Close a 72 g quadcopter over its propellers. Datum: ground z 0, aircraft's centre, nose at -y; millimetres.

The propellers, 53 across at (±33, ±32.5), reach z 27.3 and need free air. The PP lower cage is 130 square at z 3.3, corners R6.5, sides leaning in 3°; continue its surface, including nose and tail, 1.2 proud, flat for 20.8 and then bevelled back at 38°. It offers:
- z 21.7: recesses 3.0 x 1 deep at (±60.7, ±60.7); holes 1.7 x 4 deep at (±62.2, 0)
- z 14.2: recesses 3.0 x 1 deep at (±10, ±60.6)

Screws 1.4 x 5 rise through the recesses, heads bearing 2.2 below each joint.

Clear the hull's cover: top z 20.5, body 24.6 wide to y ±58.5, end tongues 15.8 wide to y ±63.2. Leave a nose arch 16 wide up to z 16.7, and a 3.2 tail hole at z 14.2. A central plunger ends at z 29.5; a finger must press it through your part, against 4 N. Falls: 1 m, any way up. Yearly need: 200,000.

The part must let air through, yet take a fall on its back. I mould it in PP, which bends without cracking and shrinks like the lower cage.

Lattice bars of 1 x 1 mm block little air. A rim 1.8 wide and 1.9 high takes knocks along the upper edge, and 0.8 mm blends ease the corners where posts meet it.

Spigots of 2.8 mm enter the 3.0 mm recesses, so the screws needn't locate anything. Each screw has 3.8 mm of thread in its 1.1 mm bore. The side posts carry plain pins, 1.5 mm thick and 3.5 mm long, which saves two screws.

A strip 17 wide and 1.2 thick runs from nose to tail. Its underside at z 30 leaves 0.5 mm above the plunger, so tolerances don't hold the switch down. It gives under a finger because it bends over the whole 117 mm between the end plates: by 192EI/L³, with PP at 1,300 MPa and I = 17 x 1.2³/12 = 2.4 mm⁴, its middle yields at about 0.4 N/mm. Closing the gap so takes some 0.2 N, and a little more for the lattice's hold. Four curved slots in a 24 mm round show where to press; the spokes between them are only 1.1 mm long and add hardly any give.

Going down, the inner faces of posts and end plates lean outward, as the outside does, so the part draws without slides.

The model, in CadQuery:

```python
"""Upper cage."""

import math
import cadquery as cq

SIZE, CORNER_R, LEAN = 130, 6.5, 3  # the sides lean in toward the top
PARTING = 3.3
POST_SEAM = 21.7
TOP = 31.2
UPPER_RIM_W = 1.8
UPPER_RIM_H = 1.9
EDGE_R = 0.8
BLEND_R = 0.8
BAR_W, BAR_H = 1, 1
DRAFT = 1
FINE = 0.6
FIT = 0.2
POST_AT = 60.7
POST_EDGE = 59.7
UPPER_BOSS_D = 3.4
SPIGOT_D, SPIGOT_H = 2.8, 1
SIDE_POST_X, SIDE_POST_D, SIDE_POST_W, SIDE_POST_FACE = 62.2, 3.8, 6.6, 62.6
SIDE_PIN_D = 1.5
SIDE_PIN_H = 3.5
STRIP_W, STRIP_T, BUTTON_ROUND_D, BUTTON_SLOT_R, BUTTON_SLOT_ARC = 17, 1.2, 24, 7.4, 62
STRIP_BLEND_R, STRIP_DIMPLE_Y, STRIP_DIMPLE_D = 3, 26, 2
SCREW_L = 5
PILOT_D = 1.1
TIP_ROOM = 1
LEAD = 0.3
CORNER_SEAT = POST_SEAM - SPIGOT_H - 1.2
DECK = 14.2
NOSE = 66.2
NOSE_FLAT = 10.4
NOSE_BEVEL = 38
END_ROOM, END_ROOM_HALF, PLATE_HALF, PLATE_BACK = 64.4, 9.8, 12.2, 58.8
BROW_HALF, BROW_TOP = 8, 16.7
END_SCREW = (10, 60.6)
END_SEAT = DECK - SPIGOT_H - 1.2
VENT_W = 1.1
ROTOR_Y = 32.5
TONGUE_END = 63.2
LED_D, LED_Y = 3, 60.4
HALF = SIZE / 2


def slope(angle):
    return math.tan(math.radians(angle))


def block(x0, x1, y0, y1, root, tip, draft=FINE, end_draft=None):
    """A rib or pocket of that plan at height root, drawn in toward height tip (in y by end_draft, if that differs)."""
    dx, dy = (2 * abs(tip - root) * slope(a) for a in (draft, draft if end_draft is None else end_draft))
    return (
        cq.Workplane("XY", origin=((x0 + x1) / 2, (y0 + y1) / 2, root))
        .rect(x1 - x0, y1 - y0)
        .workplane(offset=tip - root)
        .rect(x1 - x0 - dx, y1 - y0 - dy)
        .loft(ruled=True)
    )


def peg(d, root, tip, draft=FINE, lead=0, flare=0):
    """A boss or bore about z, d across at height root and drawn in toward tip; lead chamfers its tip, flare its root."""
    way, r0 = math.copysign(1, tip - root), d / 2
    r1 = r0 - abs(tip - root) * slope(draft)
    start = [(r0 + flare, root), (r0, root + way * flare)] if flare else [(r0, root)]
    end = [(r1, tip - way * lead), (r1 - lead, tip)] if lead else [(r1, tip)]
    profile = [(0, root), *start, *end, (0, tip)]
    return cq.Workplane("XZ").polyline(profile).close().revolve(360, (0, 0, 0), (0, 1, 0))


def pilot(mouth, seat):
    """The cored hole for a screw whose head bears at height seat."""
    return peg(PILOT_D, mouth, seat + math.copysign(SCREW_L + TIP_ROOM, mouth - seat), flare=0.2)


def blend(plane, u, z, along, up, start, end):
    """Rounds the corner at (u, z) between a post and a rim, or a wall and a roof; along and up point into the open."""
    r = BLEND_R
    sketch_plane = cq.Workplane(plane).workplane(offset=start)
    web = (
        sketch_plane.center(u + along * (r - 0.5) / 2, z + up * (r - 0.5) / 2)
        .rect(r + 0.3, r + 0.3)
        .extrude(end - start)
    )
    return web.cut(sketch_plane.center(u + along * r, z + up * r).circle(r).extrude(end - start))


def lattice(paths):
    """The bars of one quarter, along paths of points."""
    bars = cq.Workplane("XY")
    for path in paths:
        for (x0, y0), (x1, y1) in zip(path, path[1:]):
            length = math.hypot(x1 - x0, y1 - y0)
            angle = math.degrees(math.atan2(y1 - y0, x1 - x0))
            bars = bars.union(
                cq.Workplane("XY", origin=((x0 + x1) / 2, (y0 + y1) / 2, TOP - BAR_H))
                .slot2D(length + BAR_W, BAR_W, angle)
                .extrude(BAR_H)
            )
    return bars.intersect(cq.Workplane("XY").box(2 * SIZE, SIZE, 2 * SIZE, centered=(True, False, True)))


def rounded_square(size, r):
    return cq.Sketch().rect(size, size).vertices().fillet(r)


# The outer surface that rims and posts share.
envelope = (
    cq.Workplane("XY", origin=(0, 0, PARTING))
    .placeSketch(rounded_square(SIZE, CORNER_R))
    .extrude(TOP - PARTING, taper=LEAN)
)

# The envelope with the bevelled nose and tail standing proud of it.
bevel_x, bevel_y = NOSE_FLAT + 5, NOSE - 5 * slope(NOSE_BEVEL)
side = [(NOSE_FLAT, -NOSE), (bevel_x, -bevel_y), (bevel_x, bevel_y), (NOSE_FLAT, NOSE)]
outside = (
    cq.Workplane("XY", origin=(0, 0, PARTING))
    .polyline(side + [(-x, -y) for x, y in side])
    .close()
    .extrude(TOP - PARTING, taper=LEAN)
    .union(envelope)
    .edges(">Z")
    .fillet(EDGE_R)
)

# Where the seam of the nose arches over the lens.
brow = (
    cq.Workplane("XZ")
    .workplane(offset=TONGUE_END)
    .moveTo(-BROW_HALF, DECK)
    .threePointArc((0, BROW_TOP), (BROW_HALF, DECK))
    .close()
    .extrude(5)
)

# The status light's hole, half in the hull and half in what closes it.
light_way = (
    cq.Workplane("XZ")
    .workplane(offset=-LED_Y - 1)
    .center(0, DECK)
    .circle((LED_D + FIT) / 2)
    .extrude(-6)
)

top_half = HALF - (TOP - PARTING) * slope(LEAN)
rim, centre, post = top_half - UPPER_RIM_W / 2 - 0.2, (ROTOR_Y, ROTOR_Y), (POST_AT, POST_AT)
strip, node, fork, under = STRIP_W / 2 - 0.6, (ROTOR_Y, 2.5), (57, ROTOR_Y), TOP - STRIP_T

# a cross and a diamond over the rotor, tied to the side rim, and half of the middle bar
half = lattice([
    [post, (strip, strip)],
    [(rim, 2.5), centre, (strip, 57)],
    [(strip, 35), (ROTOR_Y, rim), fork, node, (strip, 29.5)],
    [fork, (rim, ROTOR_Y)],
    [node, (ROTOR_Y, -1)],
    [(strip, 0), (rim, 0)],
])

# corner post, its boss, and the spigot that enters the lower post
half = (
    half.union(block(POST_EDGE - 0.7, SIZE, POST_EDGE - 0.7, SIZE, TOP, POST_SEAM, 6))
    .union(peg(UPPER_BOSS_D, TOP, POST_SEAM).translate((*post, 0)))
    .union(peg(SPIGOT_D, POST_SEAM, POST_SEAM - SPIGOT_H, lead=0.2).translate((*post, 0)))
    .cut(pilot(POST_SEAM - SPIGOT_H, CORNER_SEAT).translate((*post, 0)))
)

# The blends on one quarter of the rim, from its inner face outward, at the corner post and the side post.
rim_z, inside = TOP - UPPER_RIM_H, top_half - UPPER_RIM_W + 0.6
corner, side_post = POST_EDGE - 0.45, SIDE_POST_W / 2 - 0.04
window_blends = (
    blend("XZ", corner, rim_z, -1, -1, -HALF - 1, -inside)
    .union(blend("YZ", corner, rim_z, -1, -1, inside, HALF + 1))
    .union(blend("YZ", side_post, rim_z, 1, -1, inside, HALF + 1))
    .intersect(envelope)
)
half = half.union(window_blends).mirror("XZ", union=True)

# side post and its pin
half = (
    half.union(block(SIDE_POST_FACE - 0.6, SIZE, -SIDE_POST_W / 2, SIDE_POST_W / 2, TOP, POST_SEAM, 5, DRAFT))
    .union(peg(SIDE_POST_D - 1.3, TOP, POST_SEAM).translate((SIDE_POST_X, 0, 0)))
    .union(peg(SIDE_PIN_D, POST_SEAM, POST_SEAM - SIDE_PIN_H, lead=LEAD).translate((SIDE_POST_X, 0, 0)))
)

# hollow between and before its two screw bosses
hollow = block(-END_ROOM_HALF, END_ROOM_HALF, 0, END_ROOM - 0.1, DECK, under, FINE, LEAN).intersect(
    block(-HALF, HALF, END_SCREW[1] + 1.7, SIZE, DECK, under)
)
end_plate = (
    block(-PLATE_HALF, PLATE_HALF, PLATE_BACK - 0.2, SIZE, TOP, DECK)
    .cut(hollow)
    .cut(block(-END_SCREW[0] + 1.7, END_SCREW[0] - 1.7, 0, END_SCREW[1] + 2.2, DECK, under))
)
for x in (-END_SCREW[0], END_SCREW[0]):
    end_plate = end_plate.union(
        peg(SPIGOT_D, DECK, DECK - SPIGOT_H, lead=0.2).translate((x, END_SCREW[1], 0))
    ).cut(pilot(DECK - SPIGOT_H, END_SEAT).translate((x, END_SCREW[1], 0)))

top = cq.Workplane("XY", origin=(0, 0, TOP))
window = top.placeSketch(rounded_square(2 * (top_half - UPPER_RIM_W), CORNER_R / 2)).extrude(-UPPER_RIM_H)
cage = (
    top.rect(SIZE + 4, SIZE + 4)
    .extrude(-UPPER_RIM_H)
    .cut(window)
    .cut(top.rect(2 * PLATE_HALF - 2, SIZE + 4).extrude(-UPPER_RIM_H))
    .union(half)
    .union(half.mirror("YZ"))
    .union(end_plate)
    .union(end_plate.mirror("XZ"))
)

# top strip, which gives under a finger on its round
top_strip = (
    top.rect(STRIP_W, 2 * POST_AT)
    .extrude(-STRIP_T)
    .union(top.circle(BUTTON_ROUND_D / 2).extrude(-STRIP_T))
    .union(
        top.pushPoints([(0, -PLATE_BACK - 1), (0, PLATE_BACK + 1)])
        .rect(2 * PLATE_HALF - 0.6, 2)
        .extrude(-STRIP_T)
    )
    .edges("|Z")
    .filter(lambda e: abs(abs(e.Center().x) - STRIP_W / 2) < 0.01)
    .fillet(STRIP_BLEND_R)
)
cage = cage.union(top_strip)
for y in (-STRIP_DIMPLE_Y, STRIP_DIMPLE_Y):
    cage = cage.cut(peg(STRIP_DIMPLE_D, TOP, TOP - 0.25, 30).translate((0, y, 0)))

r_in, r_out = BUTTON_SLOT_R - VENT_W / 2, BUTTON_SLOT_R + VENT_W / 2
c, s = math.cos(math.radians(BUTTON_SLOT_ARC / 2)), math.sin(math.radians(BUTTON_SLOT_ARC / 2))
button_slot = (
    top.moveTo(r_out * c, -r_out * s)
    .threePointArc((r_out, 0), (r_out * c, r_out * s))
    .tangentArcPoint((r_in * c, r_in * s), relative=False)
    .threePointArc((r_in, 0), (r_in * c, -r_in * s))
    .tangentArcPoint((r_out * c, -r_out * s), relative=False)
    .close()
    .extrude(-STRIP_T)
)
for angle in (45, 135, 225, 315):
    cage = cage.cut(button_slot.rotate((0, 0, 0), (0, 0, 1), angle))

result = cage.intersect(outside).cut(brow).cut(light_way)
```
